- Job: the band round the screw cap of a hand-held oil bottle, with the grip by which the bottle is held and sprayed.
- Datum: bottle axis; z = 0 at the band's top; the grip is at -y.
- Screw cap inside: flange 65.4 mm across from z = -2 to 0, body 60.6 across below it, two keys 3 wide at ±x from z = -4 to -2, reaching 31.8 from the axis. It must never come out.
- Head cover on top: foot 70 across outside, 66 inside, flush with the band.
- Bottle: shoulder at z = -23.5, radius up to 39.2 below.
- A thumb lever 21 wide comes down to z = 3.6 above the grip, out to y = -60.5.
- Fingers need 18 mm between grip and bottle; nothing beyond y = -85.
- Load: 100 N upward under the grip at y = -50, rarely; 8 N while carrying.
- Oily hands, washing at 70 °C.
- 200,000 a year, assembled without glue.

The 100 N on the grip governs. I mould band and handle as one piece in PP, the cap's own plastic, so that the flange can be shear-welded into a 65.15 mm bore, 0.25 tight. A ledge under the flange and two keyways take push and twist.

The handle is a half-round channel, 19 mm wide with 3 mm walls, open upward and outward. Two side jaws form its underside and the cavity its hollow, so there is no thick core to sink. It bends down at 21 mm radius and splays by 6°, which leaves 21 mm or more for fingers along the leg.

At the band's face the load has a 15 mm lever: 1500 N·mm on a section modulus of 96 mm³ gives 16 MPa. The band bends too, so I blend the root at 4.5 mm and set eleven 1.4 mm ribs behind it, which carry the load up into the ledge. Local stress will still be well above 16 MPa, so the root needs a load test.

The model, in CadQuery:

```python
"""Collar."""

import math

import cadquery as cq

WALL = 2
FINE_DRAFT = 0.6
WELD = 0.25
HEAD_R, COLLAR_R, COLLAR_H = 35, 36.5, 22.5
HANDLE_R, HANDLE_WALL, HANDLE_BEND_Y, HANDLE_BEND_R = 9.5, 3, -46, 21
HANDLE_SPLAY, HANDLE_L, ROOT_BLEND, RIM_ROUND = 6, 54, 4.5, 0.6
BRACE_T, BRACES, BRACE_PITCH = 1.4, 11, 8  # ribs behind the handle's root
HANDLE_LEG = (
    cq.Location((0, HANDLE_BEND_Y, -HANDLE_BEND_R))
    * cq.Location((0, 0, 0), (1, 0, 0), -HANDLE_SPLAY)
    * cq.Location((0, -HANDLE_BEND_R, -HANDLE_L))
)  # centre of the round tip
DECK_R, FLANGE_R, KEY_W = 30.3, 32.7, 3  # the screw cap: radii of its body and flange, width of its keys


def turned(*outline):
    """An outline of (radius, z), revolved about z."""
    return cq.Workplane("XZ").polyline(outline).close().revolve(360, (0, 0, 0), (0, 1, 0))


def handle_grip(r):
    """A half-round of radius r under the handle's rim: round the bend, down the leg, to a round tip."""
    bend = (
        cq.Workplane("XZ", origin=(0, HANDLE_BEND_Y, 0))
        .moveTo(-r, 0)
        .threePointArc((0, -r), (r, 0))
        .close()
        .revolve(90 - HANDLE_SPLAY, (0, -HANDLE_BEND_R, 0), (1, -HANDLE_BEND_R, 0))
    )
    leg = (
        cq.Workplane(cq.Plane(HANDLE_LEG))
        .moveTo(r, 0)
        .threePointArc((0, r), (-r, 0))
        .close()
        .extrude(HANDLE_L)
    )
    tip = cq.Workplane(cq.Plane(HANDLE_LEG)).sphere(r, angle1=-90, angle2=0, angle3=180)
    return bend.union(leg).union(tip)


def channel(r):
    """The hollow of the handle, from the band outward."""
    return (
        cq.Workplane("XZ")
        .circle(r)
        .extrude(-HANDLE_BEND_Y)
        .union(handle_grip(r))
        .cut(collar_cone(20))
    )


def collar_cone(z1=0):
    return turned((0, -COLLAR_H), (COLLAR_R, -COLLAR_H), (HEAD_R - z1 * (COLLAR_R - HEAD_R) / COLLAR_H, z1), (0, z1))


# band and handle, blended at the root
collar = (
    collar_cone(20)
    .union(cq.Workplane("XZ").circle(HANDLE_R).extrude(-HANDLE_BEND_Y))
    .edges("%BSPLINE")
    .fillet(ROOT_BLEND)
    .cut(cq.Workplane("XY").box(150, 150, 50, centered=(True, True, False)))
    .union(handle_grip(HANDLE_R))
)
collar = (
    collar.edges()
    .filter(
        lambda e: e.geomType() != "LINE"
        and abs(e.BoundingBox().zmin) < 0.01
        and e.Center().y < -HEAD_R + 5
    )
    .fillet(RIM_ROUND)
    .cut(channel(HANDLE_R - HANDLE_WALL))
)

# the bore, with a ledge and two keyways for the screw cap, whose flange is welded in all round
collar = collar.cut(
    turned(
        (0, -COLLAR_H),
        (COLLAR_R - WALL, -COLLAR_H),
        (HEAD_R - WALL + 0.3, -2 * WALL),
        (DECK_R + 0.15, -2 * WALL),
        (DECK_R + 0.15, -WALL),
        (FLANGE_R - WELD / 2, -WALL),
        (FLANGE_R - WELD / 2, 0),
        (0, 0),
    )
)

# ribs carry the handle's load up into the ledge
brace_h = COLLAR_H - 2 * WALL - 2
draft = brace_h * math.tan(math.radians(FINE_DRAFT))
brace = (
    cq.Workplane("XY", origin=(DECK_R + 0.15 + 3, 0, 2 - COLLAR_H))
    .rect(6 - 2 * draft, BRACE_T - 2 * draft)
    .workplane(offset=brace_h)
    .rect(6, BRACE_T)
    .loft(ruled=True)
    .intersect(turned((0, -COLLAR_H), (COLLAR_R - WALL / 2, -COLLAR_H), (HEAD_R - WALL / 2, 0), (0, 0)))
)
for i in range(BRACES):
    angle = -90 + BRACE_PITCH * (i - (BRACES - 1) / 2)
    collar = collar.union(brace.rotate((0, 0, 0), (0, 0, 1), angle))

collar = collar.cut(
    cq.Workplane("XY", origin=(0, 0, -2 * WALL)).box(
        2 * FLANGE_R - 0.6, KEY_W + 0.2, WALL, centered=(True, True, False)
    )
)

result = collar
```
